Design the body that carries a small frameless motor inside a leg drive. Heights z are measured from the drive's outer face, and the motor's axis is the centre.

- It stands on a flat plate at z = 15, with M4 screws at x = ±22, y = ±22.
- It must shift 0.5 mm each way to tension a belt, whose pulley sits on the shaft below z = 15.
- Stator: 50 mm across, 8 mm long, starting at z = 22.5. Its windings stand out 4 mm at each end, 47 mm across outside and 30.6 mm inside. The rotor, 30 mm across, starts at z = 21.5.
- Lower shaft bearing: 16 mm outside, 5 mm wide, from z = 16.
- An end cover closes it at z = 37 with a 49.98 mm spigot, 2 mm long.
- Three motor leads leave towards +x at z = 32.8.
- A turning band comes within 35.7 mm of the axis on the -x side.
- Torque 0.96 N m at peak; the stator's heat must reach the plate.
- 240 a year.

One bore does most of the work. At 50.04 mm it takes the stator and also the end cover's spigot, which puts the upper bearing in line. The stator lands on a shoulder at z = 22.5, and the bore below it, 48.4 mm, clears the windings. The floor is 2.5 mm thick and stays 1 mm below them.

The lower bearing sits in a 22 mm boss on the floor, in a 16.01 mm seat. A 13 mm hole below it lets the shaft through.

The outside is a 55 mm round, which leaves a wall of 2.5 mm, with an ear for each screw. Round and ears reach at most 27.5 mm towards the turning band, well inside the 35.7. The ears' holes are 5 mm for M4 screws, which gives the 0.5 mm of belt adjustment.

It is milled from 6061-T6, from both ends. Aluminium leads the heat from the bonded stator down into the plate. A 4.2 mm side hole passes the leads.

The part in build123d (millimetres):

```python
"""Motor housing."""

import math
from build123d import *

PLATE = 15
SKIN = 2.5
SEAT_688 = 16.01
MOTOR_D = 55
MOTOR_BOLT = 22
STATOR_D = 50
STACK_Z = 22.5
BELL_Z = 37
MOTOR_BEARINGS, MOTOR_HOLE = (16, 33.5), 5  # the motor shifts 0.5 each way on its screws to tension the belt
MOTOR_BOLTS = [(a * MOTOR_BOLT, b * MOTOR_BOLT) for a in (-1, 1) for b in (-1, 1)]
X = Vector(1, 0, 0)
Z = Vector(0, 0, 1)
ADD = Mode.ADD
CUT = Mode.SUBTRACT


def on(z, spots=((0, 0),)):
    return [(x, y, z) for x, y in spots]


def prism(sketch, z0, z1, mode=ADD, plane=Plane.XY):
    extrude([plane.offset(z0) * face for face in sketch.faces()], z1 - z0, dir=plane.z_dir, mode=mode)


def rod(d, z0, z1, spots=((0, 0),), mode=ADD, plane=Plane.XY):
    add([plane * Solid.make_cylinder(d / 2, z1 - z0, Plane((x, y, z0))) for x, y in spots], mode=mode)


def hole(d, depth, spots, way=-Z):
    add([Solid.make_cylinder(d / 2, depth, Plane(p, z_dir=way)) for p in spots], mode=CUT)


def mouth(d, size, spots, way=-Z):
    add([Solid.make_cone(d / 2 + size, d / 2, size, Plane(p, z_dir=way)) for p in spots], mode=CUT)


def seat(d, depth, spots, way=-Z):
    """A fitting bore with its lead-in."""
    hole(d, depth, spots, way)
    mouth(d, 0.4, spots, way)


def motor_outline():
    """Round, with an ear for each screw."""
    with BuildSketch() as sketch:
        Circle(MOTOR_D / 2)
        for angle in (-45, 45):
            SlotCenterToCenter(2 * math.hypot(MOTOR_BOLT, MOTOR_BOLT), 10, rotation=angle)
        fillet([v for v in sketch.vertices() if abs(math.hypot(v.X, v.Y) - MOTOR_D / 2) < 1e-3 and abs(v.Y) > 1], 3.2)
    return sketch.sketch


with BuildPart() as part:
    prism(motor_outline(), PLATE, BELL_Z)
    rod(STATOR_D - 1.6, PLATE + SKIN, BELL_Z, mode=CUT)
    seat(STATOR_D + 0.04, BELL_Z - STACK_Z, on(BELL_Z))
    rod(22, PLATE, MOTOR_BEARINGS[0] + 5)
    seat(SEAT_688, 5, on(MOTOR_BEARINGS[0] + 5))  # bearing 688
    hole(13, 1, on(PLATE), Z)
    hole(MOTOR_HOLE, BELL_Z - PLATE, on(BELL_Z, MOTOR_BOLTS))
    hole(4.2, 5, [(MOTOR_D / 2, 0, BELL_Z - 4.2)], -X)  # the winding's leads

result = part.part
```
